This is the last link of a welding robot: it joins the wrist's gear unit to the welding head and turns at up to 630 deg/s. Datum: tool face z=0, z outward; mm.

Gear unit: output face z=-18, 54 across, six M5 threads on a 32 circle, and a 4 pin hole at radius 16, midway between two. Its fixed case is 80 across from z=-28 back, with screw heads in front out to 77 diameter.

Wrist housing: end face at z=-20, with a 96 x 112 x 7 mm lip seal just inside it and a 99 mm bore behind, down to z=-31.5. A 3 mm dot on its outside marks the axis' zero, and this part's rim needs one to match: 4.7 deg clockwise from the head's pin, seen from the head.

Head adapter: a 55 spigot 3 high, six M4 screws on a 68 circle, and a 4 pin midway between two, standing out 5.

Load: a 6 kg head, 34 N m peak about the axis. Weld fume and spatter. 300 a year.

A rubber lip runs on this part and the head's screws go in and out of it, so I choose C45 steel over aluminium. It is round, so it is turned, with the holes made on a mill, and then blackened. That alone leaves the seal's track too soft and too rough: C45 has about 200 HB, while a lip needs 45 HRC or more on a clean track, and 55 HRC or more in weld fume. So before the bores are finished, I have the track induction hardened to at least 55 HRC, 1 to 2 mm deep, and before blackening it is plunge ground to 96 mm and Ra 0.2 to 0.8, with no spiral left from turning. The wheel stops at z = -18: that covers the seal's whole width and stays 2 mm clear of the rim, so the corner needs no groove.

A skirt 96 mm across reaches back to z = -30 as the seal's track, with a slim taper at its end so that the lip isn't cut on entry. Inside, the skirt is bored to 83 mm and clears the gear unit's case and screw heads.

A 7 mm web bolts to the output. A recess 54 mm across and 3 mm deep centres it, and a 4 mm pin pressed into the web sets the angle. The pin only slips into the unit, so no press load reaches its bearings.

In front, a 45 mm bore leaves room for the M5 heads, and a 55 mm one, 4 mm deep, takes the spigot.

The model, in build123d:

```python
"""Tool flange."""

import math
from typing import NamedTuple
from build123d import *

FLANGE_L = 110
LEAD_IN = 0.5
PITCH = {3: 0.5, 4: 0.7, 5: 0.8, 6: 1, 8: 1.25, 10: 1.5, 12: 1.75, 16: 2}
CLEARANCE = {3: 3.4, 4: 4.5, 5: 5.5, 6: 6.6, 8: 9, 10: 11, 12: 13.5, 16: 17.5}
CAP_HEAD = {3: 5.5, 4: 7, 5: 8.5, 6: 10, 8: 13, 10: 16, 12: 18, 16: 24}  # ISO 4762
WAYS = {"+X": (1, 0, 0), "-X": (-1, 0, 0), "+Y": (0, 1, 0), "-Y": (0, -1, 0), "+Z": (0, 0, 1), "-Z": (0, 0, -1)}
HERE, CUT = Location(), Mode.SUBTRACT
UP = (Align.CENTER, Align.CENTER, Align.MIN)


def on(way, x=0, y=0, z=0):
    """A place whose own z points that way."""
    return Plane((x, y, z), x_dir=(0, 0, 1) if way[1] == "X" else (1, 0, 0), z_dir=WAYS[way]).location


def polar(r, angle):
    return r * math.cos(math.radians(angle)), r * math.sin(math.radians(angle))


def ring(pcd, count, start=0, at=HERE):
    return [at * Pos(*polar(pcd / 2, start + 360 * k / count)) for k in range(count)]


def radial(axis, r, angle, z):
    """A place on a round face about the axis' z; its own z points outward."""
    return axis * Rot(0, 0, angle) * on("+X", r, 0, z)


class Bolts(NamedTuple):
    """Screws of one size: each seat is the face under a head, and grip is what lies between it and the thread."""

    size: int
    length: int
    grip: float
    seats: list

    def at(self, *frames):
        return self._replace(seats=[frame * seat for frame in frames for seat in self.seats])


class Reducer(NamedTuple):
    """Output face on z = 0, input toward +z. A strain wave unit's nose holds its input shaft's bearing and seal."""

    out_d: int
    body_d: int
    flange_d: int
    length: int
    flange: tuple
    case_bolts: Bolts
    out_bolts: Bolts
    in_d: int
    bore: int
    in_top: int
    dowel: Location | None = None
    shaft_end: int = 0
    nose: float = 0
    pin: Location | None = None

    @property
    def draw_bolt(self):
        """Holds a keyed input on its motor's shaft; this part's gear unit has none."""
        return Bolts(6, self.shaft_end + 7, self.shaft_end - 6, [on("-Z", z=6)])


WAVE6 = Reducer(54, 56, 80, 46, (10, 20), Bolts(4, 20, 10, ring(70, 6, 0, on("-Z", z=10))), Bolts(5, 16, 7, ring(32, 6, 0, on("-Z", z=-7))), 12, 0, 82, nose=66.5, pin=Pos(*polar(16, 30)))
RECESS = 3
PIN_TIGHT = 3.98
PIN_SLIP = 4.02
PIN_DEPTH = 6
MARK_D = 3
J6_REDUCER = on("-X", FLANGE_L - 18)
J6_SEAL, JOURNAL_L = (96, 112, 7), 12
TOOL_BOLTS = Bolts(4, 12, 5, ring(68, 6, 0, Pos(0, 0, 5)))  # the head's six M4 screws; their heads sit 5 in front of the tool face
TOOL_TAPS, TOOL_PIN = TOOL_BOLTS._replace(length=14), Pos(0, 34)
J5_ZERO = 4.7
FLANGE_DOT = radial(HERE, J6_SEAL[0] / 2 + 4, 90 - J5_ZERO, -11)


def disc(d, z0, z1, at=HERE, mode=Mode.ADD):
    with Locations(*(place * Pos(0, 0, z0) for place in (at if isinstance(at, list) else [at]))):
        Cylinder(d / 2, z1 - z0, align=UP, mode=mode)


def spin(points, at=HERE, mode=Mode.ADD):
    """Revolves a closed profile of (diameter, z)."""
    with BuildSketch(Plane.XZ) as profile:
        Polygon(*[(d / 2, z) for d, z in points], align=None)
    solid = revolve(profile.sketch, Axis.Z, mode=Mode.PRIVATE)
    with Locations(*(at if isinstance(at, list) else [at])):
        add(solid, mode=mode)


def turned(z0, outside, inside=(), c=LEAD_IN, at=HERE):
    """A stepped round piece from z0 up. Each step is (diameter, z at its end); outer corners are chamfered."""
    def stairs(steps):
        return [p for (d, z), start in zip(steps, [z0] + [z for _, z in steps]) for p in (Vector(d / 2, start), Vector(d / 2, z))]

    corners, points = stairs(outside) + stairs(inside or [(0, outside[-1][1])])[::-1], []
    for before, p, after in zip(corners[-1:] + corners, corners, corners[1:] + corners[:1]):
        a, b = p - before, after - p
        broken = p.X > 0 and a.cross(b).Z > 0 and min(a.length, b.length) > 2.2 * c > 0
        points += [p - a.normalized() * c, p + b.normalized() * c] if broken else [p]
    spin([(2 * p.X, p.Y) for p in points], at)


def clear(bolts, sink=0):
    """Clearance holes; sink is the depth of a counterbore above the seats."""
    d, head = CLEARANCE[bolts.size], CAP_HEAD[bolts.size] + 1
    spin([(0, -bolts.grip), (d, -bolts.grip), (d, 0)] + ([(head, 0), (head, sink), (0, sink)] if sink else [(0, 0)]), bolts.seats, CUT)


def tap(bolts, through=0):
    """Tapped holes, blind or through a wall of that thickness."""
    top, pitch = -bolts.grip, PITCH[bolts.size]
    if through:
        return disc(bolts.size, top - through, top + 0.5, bolts.seats, CUT)
    core, end = bolts.size - pitch, -bolts.length - 1.6 * pitch
    floor = end - 1.6 * pitch
    spin([(0, top), (bolts.size, top), (bolts.size, end), (core, end), (core, floor), (0, floor - 0.3 * core)], bolts.seats, CUT)


def drilled(d, depth, at):
    spin([(0, 0), (d, 0), (d, -depth), (0, -depth - 0.3 * d)], at, CUT)


def dot(at):
    drilled(MARK_D, 1.5, at)
    disc(MARK_D, 0, 1, at, CUT)


with BuildPart() as flange:  # z = 0 is the tool face
    back = J6_REDUCER.position.X - FLANGE_L
    end = back - JOURNAL_L  # from here to the back face's z runs the seal's track: induction hardened to 55 HRC or more, then plunge ground
    turned(end, [(J6_SEAL[0], back + 2), (J6_SEAL[0] + 8, -6), (J6_SEAL[0] - 6, 0)], [(WAVE6.flange_d + 3, back - RECESS), (WAVE6.out_d, back), (12, back + 7), (45, -4), (55, 0)])
    spin([(J6_SEAL[0] - 1.4, end), (J6_SEAL[0], end), (J6_SEAL[0], end + 1.5)], mode=CUT)  # lead-in for the seal's lip
    clear(WAVE6.out_bolts.at(on("-Z", z=back)))
    disc(PIN_TIGHT, -WAVE6.out_bolts.grip, 0, on("-Z", z=back) * WAVE6.pin, CUT)
    tap(TOOL_TAPS)
    drilled(PIN_SLIP, PIN_DEPTH, TOOL_PIN)
    dot(FLANGE_DOT)

result = flange.part
```
